Heights here are from the axis of a 7 mm pin that joins this rod to a prosthetic foot. The rod slides through a seal and a guide made for 23 mm, which touch it between +24.5 and +60, and it carries a roller nut, 19 mm across, from +34 to +60. An M20 x 0.75 ring screws in above the nut to hold it, with a flange from +64 up, and the nut may not turn: it has a 2.5 mm hole for a pin in its side, at +57.

The 8 mm screw comes down through the nut to +8.5. At the pin, the rod has two flanged bushes, 9 mm outside and 10 long with flanges 1 mm thick, and sits between ears 24.6 mm apart. It swings up to 19 degrees each way there, with the ground only 8 mm below the axis. It is pushed with up to 6.2 kN and, by estimate, stretched with 6 kN at an end stop. Dirt and water reach its lower part. Quantity: 200 a year.

The nut goes inside the rod, since the stroke leaves no length for it above. A floor at +34 takes the push directly. The stretch runs through the wall at the thread's relief, 23 mm outside and 20.2 inside: 6,000 / 95 = 63 MPa, which suits light 7075-T6. Below the floor a 9 mm well ends at +6.5, 2 mm beyond the screw's lowest point. A 2.5 mm cross hole takes a pin that stops the nut from turning.

Seal track, nut seat and thread are turned in one chucking. The track is polished and nickel plated, as bare aluminium would score under grit.

The eye is milled. Its flats are 22.4 mm apart, which leaves 0.1 mm a side beside the bush flanges, and they end in 30 degree ramps for the seal to slide up. Its foot is narrowed and rounded: a square end 23 mm wide would dip 1.8 mm below the ground at full swing, while this one stays 1 mm above it.

The seal goes on over this foot, before the bushes are in. Its lips are 22.4 mm across when free, and sharp edges up to 23 mm across, at the foot and at the bush bores, would cut them. So the eye's edges on the 23 mm round, with the mouths of these bores, are rounded by 0.8 mm, and the foot enters the lips at 21.4 mm. The flats cut 0.3 mm into this rounding and leave edges of 129 degrees or blunter, where a rounding of 0.5 mm would leave 114. The whole eye is polished before plating, until no edge can be felt.

CAD program (FreeCAD, mm):

```python
"""Push rod, upright. Z = 0 is the ground, 8 below the pin's axis, so heights here are 8 more than those from the axis."""

import math
import FreeCAD as App
import Part
from FreeCAD import Vector

ROD_PIN_Z = 8
BOSS_HALF = 11.2
EYE_BUSH_D = 9
TIGHT = 0.02
ROD_R, ROD_TOP, EYE_R = 11.5, 71.8, 6.5
NUT_D = 19
NUT_Z = 42
NUT_TOP = 68
RETAINER_THREAD = 20
NUT_PIN_Z = 65
ROD_OUT = [(ROD_R, ROD_PIN_Z - EYE_R), (ROD_R, ROD_TOP - 0.3), (ROD_R - 0.3, ROD_TOP)]
ROD_WELL_D, ROD_WELL_Z = 9, 14.5
ROD_IN = [
    (ROD_WELL_D / 2, NUT_Z),
    (NUT_D / 2, NUT_Z),
    (NUT_D / 2, NUT_TOP - 1.5),
    (20.2 / 2, NUT_TOP - 1.5),
    (20.2 / 2, NUT_TOP),
    (RETAINER_THREAD / 2, NUT_TOP),
    (RETAINER_THREAD / 2, ROD_TOP - 0.2),
    (RETAINER_THREAD / 2 + 0.2, ROD_TOP),
]
EYE_SIDE = [
    (-EYE_R + 1.3, ROD_PIN_Z - EYE_R),
    (EYE_R - 1.3, ROD_PIN_Z - EYE_R),
    (ROD_R + 0.5, 24),
    (ROD_R + 0.5, 80),
    (-ROD_R - 0.5, 80),
    (-ROD_R - 0.5, 24),
]
EYE_CORNER_R = 4.5
EYE_FLAT_TOP, EYE_RAMP = 17, 30  # the seal slides up the ramps at the end of the flats
EYE_EDGE_R = 0.8  # the seal's lips pass these edges; what the flats leave of them is polished


def prism(points, way):
    """An outline drawn out along a vector."""
    return Part.Face(Part.makePolygon(points + points[:1])).extrude(way)


def turned(outside, inside):
    """A body of revolution about Z from (radius, z) profiles."""
    points = [Vector(r, 0, z) for r, z in [*outside, *reversed(inside)]]
    face = Part.Face(Part.makePolygon(points + points[:1]))
    return face.revolve(Vector(0, 0, 0), Vector(0, 0, 1), 360)


def middle(edge):
    """A point on the edge, halfway along its parameters."""
    return edge.valueAt((edge.FirstParameter + edge.LastParameter) / 2)


SIDES = (-1, 1)

rod = turned(ROD_OUT, [(0, ROD_OUT[0][1]), (0, ROD_WELL_Z), (ROD_WELL_D / 2, ROD_WELL_Z), *ROD_IN])

eye = prism([Vector(x, -15, z) for x, z in EYE_SIDE], Vector(0, 30, 0))
corners = [e for e in eye.Edges if e.CenterOfMass.z < EYE_SIDE[0][1] + 0.01 and abs(e.CenterOfMass.y) < 0.01 and e.Length > 29]
eye = eye.makeFillet(EYE_CORNER_R, corners)
rod = rod.common(eye)
rod = rod.cut(Part.makeCylinder(EYE_BUSH_D / 2, 30, Vector(0, -15, ROD_PIN_Z), Vector(0, 1, 0)))

# the eye's edges on the rod's round, with the mouths of the bush bores, are rounded before the flats are cut
edges = [e for e in rod.Edges if middle(e).z < EYE_SIDE[2][1] and math.hypot(middle(e).x, middle(e).y) > ROD_R - 0.1]
rod = rod.makeFillet(EYE_EDGE_R, edges)

ramp_y = 4 * math.sin(math.radians(EYE_RAMP))
ramp_z = 4 * math.cos(math.radians(EYE_RAMP))
flat = [(BOSS_HALF, 0), (BOSS_HALF, EYE_FLAT_TOP), (BOSS_HALF + ramp_y, EYE_FLAT_TOP + ramp_z), (BOSS_HALF + ramp_y, 0)]
for side in SIDES:
    rod = rod.cut(prism([Vector(-15, side * y, z) for y, z in flat], Vector(30, 0, 0)))

rod = rod.cut(Part.makeCylinder((2.5 - TIGHT) / 2, 10, Vector(0, -15, NUT_PIN_Z), Vector(0, 1, 0)))

result = rod
Part.show(result)
```
